- Four of these go into each fused switch, 8,000 a year, in three duties. Every host plate is 2.28 mm thick; heights are from its face.
- Two guide an interlock plate, 2.28 mm thick, which slides 10 mm on slots 7.2 mm wide and must not lift off.
- One stops the handle. A slot 11.2 mm wide, in a plate lying between 2.25 and 4.53 mm, meets it at both ends of the swing. Another plate closes the slot at 4.53 mm.
- One sits on a rocking fork and drives a 2.28 mm hook plate through a slot 7.2 mm wide.
- Behind the host plate only 1.7 mm is free.
- Loads: 436 N at the handle stop. If the handle is forced with the door open, 1.8 kN acts on the interlock plate, and the nearer guide takes 60% of it, 1.1 kN.
- Greased, indoors, 10,000 operations.

All three duties fit one headed pin with two working diameters. The 7 mm neck runs in the 7.2 mm slots. The 11 mm head keeps the sliding plate on, overlapping its slot by 1.9 mm each side, and is itself the stop in the 11.2 mm slot.

The neck is 2.48 mm long, so a 2.28 mm plate slides with 0.2 mm of play. The head adds 1.5 mm and ends at 3.98 mm, 0.55 mm below the plate that closes the handle's slot.

The 5 mm shank is the weakest section. The forced handle shears it with 1,100 / 19.6 = 56 MPa; the handle stop, 3.2 mm up, bends it with up to 436 × 3.2 / 12.3 = 113 MPa.

8,000 a year of a plain round shape suits cold heading. I use C10C, zinc plated, because the shank must be soft enough to upset in its plate. The upset head is 7.5 mm wide and 1 mm high, inside the 1.7 mm that is free.

The model, in CadQuery:

```python
"""Guide rivet."""

import cadquery as cq

PLATE = 2.28
PLAY = 0.2
SHANK, UPSET_D, UPSET_H = 5, 7.5, 1
COLLAR_D = 11
JOURNAL = PLATE + PLAY
RUNNER_D = 7
RIVET_HEAD = 1.5


def rivet_end(upset):
    """Shank through PLATE below z = 0: upset, or still straight with the same volume."""
    if upset:
        shank = cq.Workplane("XY").circle(SHANK / 2).extrude(-PLATE)
        return shank.faces("<Z").workplane(origin=(0, 0, -PLATE)).circle(UPSET_D / 2).extrude(UPSET_H)
    end = -PLATE - UPSET_H * (UPSET_D / SHANK) ** 2
    return cq.Workplane("XY").circle(SHANK / 2).extrude(end)


def guide_rivet(upset=True):
    return (
        rivet_end(upset)
        .union(cq.Workplane("XY").circle(RUNNER_D / 2).extrude(JOURNAL))
        .union(cq.Workplane("XY").workplane(offset=JOURNAL).circle(COLLAR_D / 2).extrude(RIVET_HEAD))
    )


upset = True

result = guide_rivet(upset)
```
